A tubular steel handlebar stands on two frame rails of our robot. Design its right-hand foot, 120 a year.

Datum: the front M6 screw, on the rails' top; x rearward, y outward.
- Second screw: (54, 0), in the rear rail; both rails are 25 wide
- Leg: 28 tube, its end centred at (−48, 23), 21 up, leaning back at 65° from level
- Stay: 16 tube, lying level along y 23 from x 76 rearward, its axis 14 up
- A 3 mm lead comes down inside the leg, in a bought grommet for a 10 hole in a wall of 6
- A screw at (83, 5), lower down, must stay reachable from above
- The cover's inside is at y 45, closing to 40 at x 109 and 30 at x 128
- A block for the cover's rear screw reaches in to y 37 from x 94 to 110, and stands 8 above the rails' top

The bar may be pushed forward or down with 400 N, half of it here, at x 201 and 78 up.

Leg and stay need seats at different angles, and the rails a flat one. One strip of 6 mm S235, laser-cut and bent once, gives all three. The front end tips up by 25°, so the leg stands square on it and gets an even weld all round. The grommet asks for that thickness too.

The strip is 51 wide, to reach from the screws to the tubes. A push down puts 200 × 147 = 29 N m over the rear screw. If the plate carried that alone, it would see 29,400/266 = 110 MPa there. It is weakest at x 76, just before the stay begins, where it is only 25 wide: 200 × 125 = 25,000 N mm, and 25,000/151 = 166 MPa, seven tenths of yield. Leg and stay share it. The front screw then holds 200 × 147/54 = 544 N.

Behind the rails the inner side is cut back to y 12, which opens the way to the lower screw. The outer side tapers to stay inside the cover, and 3 clear of the block for its screw. What remains is a tongue under the stay.

The 6.6 screw holes are drilled after welding, when the handlebar has its final shape.

The part in FreeCAD (millimetres):

```python
"""Right foot. The front screw stands at x = 236, y = 240; z = 0 lies on the rails' top."""

import math
import FreeCAD as App
import Part
from FreeCAD import Vector

FAR = 1200
CLEAR = {3: 3.4, 4: 4.5, 5: 5.5, 6: 6.6, 8: 9}
BAR_Y = 263
BAR_ROOT = (188, 770)
BAR_RISE = 65
FOOT_T = 6
FOOT_Y = (230, 281)
FOOT_END = 364
FOOT_SCREW_Y = 240
FOOT_WAY = 10
FOOT_NOTCH = (304, 252)
TUBE = 25
RAIL_Z = 699
RAIL_TOP = RAIL_Z + TUBE
BAR_RAILS_X = (236, 290)


def sin(a):
    return math.sin(math.radians(a))


def cos(a):
    return math.cos(math.radians(a))


def tan(a):
    return math.tan(math.radians(a))


def rounded(points):
    """A face through corners (x, y) or (x, y, radius)."""
    corners = []
    for i, p in enumerate(points):
        before, after = points[i - 1], points[(i + 1) % len(points)]
        at = Vector(p[0], p[1], 0)
        r = p[2] if len(p) > 2 else 0
        if not r:
            corners.append([at])
            continue
        a = (Vector(before[0], before[1], 0) - at).normalize()
        b = (Vector(after[0], after[1], 0) - at).normalize()
        half = a.getAngle(b) / 2
        reach = r / math.tan(half)
        middle = at + (a + b).normalize() * (r / math.sin(half) - r)
        corners.append([at + a * reach, middle, at + b * reach])
    edges = []
    for last, corner in zip(corners[-1:] + corners[:-1], corners):
        edges.append(Part.LineSegment(last[-1], corner[0]).toShape())
        if len(corner) > 1:
            edges.append(Part.Arc(*corner).toShape())
    return Part.Face(Part.Wire(edges))


def oblong(a, b, r, x=0, y=0):
    return rounded([(x - a / 2, y - b / 2, r), (x + a / 2, y - b / 2, r), (x + a / 2, y + b / 2, r), (x - a / 2, y + b / 2, r)])


def folded(line, t, r):
    """The section of a sheet whose middle follows the line, bent with the inner radius r."""
    ways = [(b - a).normalize() for a, b in zip(line, line[1:])]
    faces = {1: [], -1: []}
    for p, a, b in zip(line, ways[:1] + ways, ways + ways[-1:]):
        mitre, turn = (a + b) * (1 / (1 + a.dot(b))), a.cross(b).z
        for s in faces:
            corner = (p.x - s * mitre.y * t / 2, p.y + s * mitre.x * t / 2)
            faces[s].append(corner if abs(turn) < 1e-6 else (*corner, r if s * turn > 0 else r + t))
    return rounded(faces[1] + faces[-1][::-1])


def across(face, y0=-FAR, y1=FAR):
    """A side view, drawn out from y0 to y1."""
    place = App.Placement(Vector(0, y0, 0), App.Rotation(Vector(1, 0, 0), 90))
    return face.transformed(place.toMatrix()).extrude(Vector(0, y1 - y0, 0))


def upright(face, z0=-FAR, z1=FAR):
    """A plan view, drawn out from z0 to z1."""
    return face.translated(Vector(0, 0, z0)).extrude(Vector(0, 0, z1 - z0))


side = 1

z, slope = BAR_ROOT[1] - RAIL_TOP - TUBE, 90 - BAR_RISE
under = Vector(BAR_ROOT[0] - FOOT_T / 2 * sin(slope), z - FOOT_T / 2 * cos(slope), 0)
line = [
    Vector(under.x - 20 * cos(slope), under.y + 20 * sin(slope), 0),
    Vector(under.x + (under.y - FOOT_T / 2) / tan(slope), FOOT_T / 2, 0),
    Vector(FOOT_END, FOOT_T / 2, 0),
]
foot = across(folded(line, FOOT_T, 8), side * FOOT_Y[0], side * FOOT_Y[1])
foot = foot.cut(upright(rounded([(300, side * FOOT_Y[1]), (322, side * (BAR_Y + 11)), (345, side * (BAR_Y + 11)), (FOOT_END, side * (BAR_Y + 3)), (400, side * BAR_Y), (400, side * 300), (300, side * 300)])))
foot = foot.cut(upright(oblong(100, 100, 5, FOOT_NOTCH[0] + 50, side * (FOOT_NOTCH[1] - 50))))
for x in BAR_RAILS_X:
    foot = foot.cut(Part.makeCylinder(CLEAR[6] / 2, FOOT_T + 2, Vector(x, side * FOOT_SCREW_Y, -1)))

# The foot of an arm of the handlebar, drilled along its leg.
leg = Vector(cos(BAR_RISE), 0, sin(BAR_RISE))
foot = foot.cut(Part.makeCylinder(FOOT_WAY / 2, 11, Vector(BAR_ROOT[0], side * BAR_Y, z) - leg * 10, leg))

result = foot
Part.show(result)
```
